We're missing the short shaft that brings one of three drives into a robot's wrist, from a long tube to a bevel gear.

Datum is the rear face of the first bearing; forward is positive.
- -225 to -185 mm: the tube's sleeve, splined, module 0.6, 48 teeth. The tube floats and gives no support.
- -175 to -12 mm: the shaft passes through another turning sleeve, 38 mm bore.
- 0 to 9 and 57 to 66 mm: ball bearings, 30 mm bore.
- 66 to 90 mm: the bevel gear's hub, with the same spline.

A 15 mm shaft turns independently inside this one and needs a needle bearing, 21 mm outside, at each end. Peak torque is 64 N·m at 2,000 rpm, in grease. Build rate: 60 a year.

One piece, 315 mm long, runs from -225 to 90 mm. Splines, press seats and a bore for a second shaft in one slender part call for a steel that takes a hard skin over a tough core: 16MnCr5, turned, hobbed, case-hardened and ground.

The rear spline has 28 mm of teeth. The front one has 14 mm, which at 64 N·m puts about 7 MPa on the flanks. Behind each lies a 27.2 mm neck for the hob to run out; with the 17 mm bore it sees 19 MPa.

Between them the shaft is 29.9 mm, 4 mm clear of the turning sleeve all round. A 34 mm shoulder, 5 mm long, ends at the datum and sets the first bearing. The seat of 30.01 mm then runs under both bearings, so they are ground in one pass.

The bore clears the inner shaft by 1 mm and opens to 21 mm for 12 mm at each end, for the needle bearings.

CAD program (FreeCAD, mm):

```python
"""Bend input shaft. Its z runs forward; the brief's datum, the rear face of the first bearing, lies at z = 1425 (WRIST_X)."""

import math
import FreeCAD as App
import Part
from FreeCAD import Vector

FOREARM_LENGTH = 1705
LEAD_IN = 0.5
SEAT = 0.01
SPLINE_MODULE, SPLINE_TEETH = 0.6, 48  # involute; under 20 MPa on the flanks at peak torque
SPLINE_PLAY, RUN_OUT = 0.03, 10  # between the flanks; the neck in which the hob runs out
WRIST_X = 1425
TUBE_END = 1240
STUB = 40
TUBE_FLOAT = 0.5
SPUR_MODULE = 2
SPUR_TEETH = (22, 32, 66)
IDLER_X = -SPUR_MODULE * (SPUR_TEETH[1] + SPUR_TEETH[2]) / 2
CROSS_X = IDLER_X - SPUR_MODULE * (SPUR_TEETH[0] + SPUR_TEETH[1]) / 2
MITRE_FRONT = 38
MITRE_BACK = 62


def polar(r, angle):
    return Vector(r * math.cos(angle), r * math.sin(angle), 0)


def gear(module, teeth):
    """A spline's face: 20 degree involute, with a tooth on +x."""
    pitch = module * teeth / 2
    base, root, tip = pitch * math.cos(math.radians(20)), pitch - 1.25 * module, pitch + module

    def involute(r):
        return math.tan(math.acos(base / r)) - math.acos(base / r)

    def half(r):
        return (math.pi * module / 2 - SPLINE_PLAY) / (2 * pitch) + involute(pitch) - involute(r)

    radii = (root, 0.6 * root + 0.4 * tip, tip)
    flanks = []
    for k in range(teeth):
        middle = 2 * math.pi * k / teeth
        flanks.append([polar(r, middle - half(r)) for r in radii])
        flanks.append([polar(r, middle + half(r)) for r in reversed(radii)])
    edges = []
    for here, after in zip(flanks, flanks[1:] + flanks[:1]):
        edges.append(Part.Arc(*here).toShape())
        edges.append(Part.LineSegment(here[-1], after[0]).toShape())
    return Part.Face(Part.Wire(edges))


def stepped(start, outside, inside, edge=LEAD_IN):
    """The half section of a turned piece from its steps (diameter, up to z), with a lead-in on each outer corner."""
    def stairs(steps):
        points, begin = [], start
        for d, end in steps:
            points += [Vector(d / 2, 0, begin), Vector(d / 2, 0, end)]
            begin = end
        return points

    sharp, points = stairs(outside) + stairs(inside)[::-1], []
    for before, here, after in zip(sharp[-1:] + sharp, sharp, sharp[1:] + sharp[:1]):
        a, b = here - before, after - here
        if a.cross(b).y < 0:
            size = min(edge, a.Length, b.Length)
            points += [here - a * (size / a.Length), here + b * (size / b.Length)]
        else:
            points.append(here)
    return Part.Face(Part.makePolygon(points + points[:1]))


def cut_teeth(shaft, module, teeth, start, end):
    ring = Part.makeCylinder(module * (teeth / 2 + 2), end - start)
    ring = ring.cut(gear(module, teeth).extrude(Vector(0, 0, end - start)))
    return shaft.cut(ring.translated(Vector(0, 0, start)))


STUB_END = TUBE_END - STUB
STUB_NECK = TUBE_END - RUN_OUT - 2
STUB_SHOULDER = TUBE_END + TUBE_FLOAT
SPLINE_D = SPLINE_MODULE * (SPLINE_TEETH + 2) - 0.1
SPLINE_NECK = round(SPLINE_MODULE * (SPLINE_TEETH - 2.5) - 0.1, 1)
MITRE_NECK = MITRE_BACK - RUN_OUT

CROSS = FOREARM_LENGTH + CROSS_X
CARTRIDGE_END = CROSS - MITRE_BACK
BEND_INPUT = stepped(
    STUB_END,
    [
        (SPLINE_D, STUB_NECK),
        (SPLINE_NECK, STUB_SHOULDER),
        (SPLINE_D, WRIST_X - 5),
        (34, WRIST_X),
        (30 + SEAT, CARTRIDGE_END),
        (SPLINE_NECK, CROSS - MITRE_NECK),
        (SPLINE_D, CROSS - MITRE_FRONT),
    ],
    [(21, STUB_END + 12), (17, CROSS - MITRE_FRONT - 12), (21, CROSS - MITRE_FRONT)],
)
BEND_INPUT_SPLINES = [(STUB_END, STUB_NECK), (CROSS - MITRE_NECK, CROSS - MITRE_FRONT)]

# The seam of the turned faces lies in a gap between two teeth
BEND_INPUT.rotate(Vector(0, 0, 0), Vector(0, 0, 1), 180 / SPLINE_TEETH)
shaft = BEND_INPUT.revolve(Vector(0, 0, 0), Vector(0, 0, 1), 360)
for start, end in BEND_INPUT_SPLINES:
    shaft = cut_teeth(shaft, SPLINE_MODULE, SPLINE_TEETH, start, end)

result = shaft
Part.show(result)
```
